Two of these, one turned over about the x axis, close round the upright crank of a 170 cc opposed two-stroke; 400 a year. From the crank axis and the split face (z = 0), the crank sweeps 69 mm across and reaches z = 31. It runs in a 20 × 42 × 12 mm ball bearing with C4 play and a 20 × 32 × 7 mm seal in each half. Cylinders stand on faces at y = ±44, their axes at z = −12.5 on the +y side and 12.5 on the other; each has four M6 bolts on a 62 mm square and transfer passages within a 70 mm circle. At x = −48 the engine mount takes M6 screws at y = ±32, z = 31. At x = 48 a reed valve of 24 mm bore takes M5 screws at y = ±13, z = 24. At z = 52 a stator with a 44 mm centring recess takes four M5 screws on a 60 mm circle. Each piston pushes with up to 7.4 kN, at up to 115 °C.

At 400 a year a casting die doesn't pay, and the bearing seat must run true to the chamber. I mill the half from a 6061-T6 block of 100 × 92 × 58 mm, which leaves 2 mm to take off each face, and bore chamber and seats in one set-up.

- The chamber is 71 mm across and 32 mm deep: 1 mm clear of the crank all round, which keeps crankcase compression high.
- The bearing seat is 0.05 mm tight. From 20 to 115 °C aluminium outgrows steel by 11 × 10⁻⁶ × 42 × 95 = 0.044 mm, so the bearing stays held.
- A 70 mm bore, 17 mm deep, behind each cylinder feeds its transfer passages.
- Two M6 screws pass through and two threads receive. Turned over, the same piece is its own mate, so one program makes both halves.
- Two 4 mm dowel holes line up the bearings.
- A 44 mm spigot, 2 mm high, centres the stator.

CAD program (build123d, mm):

```python
"""Crankcase half."""

from build123d import *

LEAD_IN = 0.5
HOT_FIT = 0.05
X = Vector(1, 0, 0)
Y = Vector(0, 1, 0)
ORIGIN = Location()
SIDES = (-1, 1)
FLIP = Rot(180, 0, 0)
PITCH = {3: 0.5, 4: 0.7, 5: 0.8, 6: 1, 8: 1.25, 10: 1.5}
CLEARANCE = {3: 3.4, 4: 4.5, 5: 5.5, 6: 6.6}


def facing(point, way, across=None):
    """A place whose z points that way."""
    return Location(Plane(point, x_dir=across, z_dir=way))


def lifted(places, by):
    return [place * Pos(Z=by) for place in places]


def within(frames, places):
    return [frame * place for frame in frames for place in places]


def grid(xs, ys, z=0):
    return [Pos(x, y, z) for x in xs for y in ys]


def ring_of(d, count, z=0, start=0):
    return [Rot(Z=start + 360 * k / count) * Pos(d / 2, 0, z) for k in range(count)]


def block(x, y, z, r=0, axis=Axis.Z, at=ORIGIN, mode=Mode.ADD):
    """A block between those limits, its edges along axis (or all, for None) rounded."""
    solid = Solid.make_box(*(abs(b - a) for a, b in (x, y, z)), Plane((min(x), min(y), min(z))))
    if r:
        solid = solid.fillet(r, solid.edges().filter_by(axis) if axis else solid.edges())
    add(solid.moved(at), mode=mode)


def rod(place, d, z0, z1, mode=Mode.ADD):
    add(Solid.make_cylinder(d / 2, z1 - z0).moved(place * Pos(Z=z0)), mode=mode)


def drill(places, d, depth):
    add([Solid.make_cylinder(d / 2, depth).moved(place * Pos(Z=-depth)) for place in places], mode=Mode.SUBTRACT)


def tap(places, size, depth):
    """Blind threads, with the drill's hole below them."""
    drill(places, size, depth)
    drill(places, round(size - PITCH[size], 1), depth + 2 * PITCH[size])


def seat(places, d, depth):
    """Bores with a lead-in chamfer."""
    drill(places, d, depth)
    add([Solid.make_cone(d / 2, d / 2 + LEAD_IN, LEAD_IN).moved(place * Pos(Z=-LEAD_IN)) for place in places], mode=Mode.SUBTRACT)


ROD_PLANE = 12.5
CASE_X, CASE_Y, CASE_Z, CHAMBER_D, CHAMBER_Z = 48, 44, 52, 71, 32
BOLT_SQUARE = 31
PLENUM = (70, 17)
HEAD_BOLTS = grid((-BOLT_SQUARE, BOLT_SQUARE), (-BOLT_SQUARE, BOLT_SQUARE))
CASE_SCREWS = grid((-41, 41), (-22,), 40)
CASE_DOWELS = grid((-40,), (-35, 35))
MOUNT_SCREWS = [facing((-CASE_X, y, 31), -X) for y in (-32, 32)]
REED_SCREWS = [facing((CASE_X, y, 24), X) for y in (-13, 13)]
STATOR_SCREWS = ring_of(60, 4, CASE_Z, 45)
STATOR_PILOT = (44, 2)

with BuildPart() as case:
    block((-CASE_X, CASE_X), (-CASE_Y, CASE_Y), (0, CASE_Z), 4)
    drill([FLIP], CHAMBER_D, CHAMBER_Z)
    seat([Pos(Z=CHAMBER_Z) * FLIP], 42 - HOT_FIT, 12)  # bearing 6004
    rod(Pos(Z=CASE_Z), STATOR_PILOT[0], 0, STATOR_PILOT[1])
    drill([Pos(Z=CASE_Z + STATOR_PILOT[1])], 32, CASE_Z)  # shaft seal 20 x 32 x 7
    block((0, CASE_X), (-13, 13), (0, 15), mode=Mode.SUBTRACT)  # intake from the reed valve
    for s in SIDES:
        mouth = facing((0, s * CASE_Y, -s * ROD_PLANE), s * Y, X)
        drill([mouth], *PLENUM)  # feeds the transfer passages round the piston's skirt, also at bottom centre
        tap([p for p in within([mouth], HEAD_BOLTS) if p.position.Z > 0], 6, 15.5)
    drill(lifted(CASE_SCREWS, 12), 11, 12)
    drill(CASE_SCREWS, CLEARANCE[6], 40)
    tap([FLIP * Pos(*tuple(p.position)[:2]) for p in CASE_SCREWS], 6, 12.5)
    drill([p * FLIP for p in CASE_DOWELS], 4, 9)
    tap(MOUNT_SCREWS, 6, 12.5)
    tap(REED_SCREWS + STATOR_SCREWS, 5, 10)

result = case.part
```
